We need something to cushion the steel rim of a hose coupling when it is dropped or knocked, and to give wet hands a grip as they twist it. It goes on last, without tools, and must stay on by itself.

Measured back from the coupling's mating face, the rim is 66 mm across from 6.5 to 12.5 mm, then 64.5 mm to 14.5 mm, where it ends. The rim's front face is flat. In front of it, lugs of the mating half sweep round, out to 60 mm diameter. The mating half carries the same part facing this one, so stay behind the mating face. Outside diameter at most 80 mm. Splashes of water-glycol, -30 to 65 °C. 10,000 a year.

A stretched rubber ring needs no glue or screws. I use EPDM, which stands glycol and the cold, pressed in a two-part mould.

The inside is moulded 1 mm under the rim, 65 and 63.5 mm, so it is stretched by about 1.5% and grips. The smaller rear part hooks behind the rim's step and keeps the ring from working forward. That undercut is only 0.75 mm deep, so the rubber strips off the mould's core without a slide.

The outside is 70 mm, which leaves 2.5 mm of rubber over the rim as moulded. In front, a lip 5.5 mm thick covers the flat face and stops 1 mm behind the mating plane, so two joined halves don't press on each other. Its 62 mm opening clears the sweeping lugs by 1 mm all round. The outer edges are rounded to 1 mm for the hands.

The part in CadQuery (millimetres):

```python
"""Bumper. Moulded under the steel rim's size, so that it is stretched on and grips."""

import cadquery as cq

FLOOR_X = 6.5
FLANGE_X = 14.5
RING_D, RING_STEP_D, RING_STEP_X, BUMPER_D, BUMPER_X, BUMPER_LIP_D, BUMPER_GRIP = 66, 64.5, 12.5, 70, 1, 62, 1

rim, step = RING_D - BUMPER_GRIP, RING_STEP_D - BUMPER_GRIP
bumper = (
    cq.Workplane("XY")
    .polyline([
        (BUMPER_X, BUMPER_LIP_D / 2),
        (BUMPER_X, BUMPER_D / 2),
        (FLANGE_X, BUMPER_D / 2),
        (FLANGE_X, step / 2),
        (RING_STEP_X, step / 2),
        (RING_STEP_X, rim / 2),
        (FLOOR_X, rim / 2),
        (FLOOR_X, BUMPER_LIP_D / 2),
    ])
    .close()
    .revolve(360, (0, 0, 0), (1, 0, 0))
    .edges("%CIRCLE")
    .filter(lambda e: e.radius() > BUMPER_D / 2 - 0.1)
    .fillet(1)
)

result = bumper
```
